- Shields the fittings on the outer side of a mining truck's fuel tank from mud and stones thrown by the rear tyre.
- Datum: the lower rear corner of the tank's flat steel side, which is 1,240 mm long and 2,470 mm high.
- The tyre's tread is 310 mm behind the datum.
- A service box stands 200 mm out from the side, from 310 to 1,230 mm forward and 1,010 to 2,420 mm up.
- Below it hang two filters that reach 245 mm out, between 185 and 985 mm up.
- A fast-fill fuel receiver stands 110 mm out, 190 mm forward and 570 mm up. A fuel hose leaves the side 440 mm forward and 70 mm up, and rises to the filters up to 138 mm out.
- Loads: impacts only. The truck works outdoors all year.
- 100 a year.

A single upright fin near the tank's rear edge stands between tyre and fittings, and leaves the filters open from the side for service. It is cut from 9.53 mm S355 plate, which takes stones without a folded edge or ribs. It is welded along its full 2,470 mm, but adds next to nothing to the stiffness of the tank's side, as the tank's end plate stands only 25 mm behind it.

It stands 265 mm out over its full height, which covers the filters with 20 mm to spare and the service box with 65 mm. A fin 220 mm wide that narrows below 900 mm, to 60 mm at the foot, would cover the service box and save about 14 kg. But the filters would stand 25 mm past its widest place, and their lower ends would be more exposed, by 152 mm. The foot of the fuel hose would stand past it too. A stone can hole either and spill fuel, so the fin keeps its full width down to the foot. It weighs about 49 kg.

The part in OpenSCAD (millimetres):

```openscad
// Tank splash guard, in the truck's axes: x forward from the rear axle, y to the left, z up from the ground.
// The brief's datum is at (2060, -2800, 830), and outward is -y.

$fn = 96;

T10 = 9.53;
TANK_X = [2060, 3300];
FUEL_OUT = 2800;
FUEL_Z = [830, 3300];

// 20 wider than the filters reach, down to the foot
outline = [
    [-FUEL_OUT - 265, FUEL_Z[0]],
    [-FUEL_OUT, FUEL_Z[0]],
    [-FUEL_OUT, FUEL_Z[1]],
    [-FUEL_OUT - 265, FUEL_Z[1]]
];
t = T10;
x = TANK_X[0] + 30;

translate([x - t / 2, 0, 0])
    rotate([90, 0, 90])
        linear_extrude(height = t)
            polygon(outline);
```
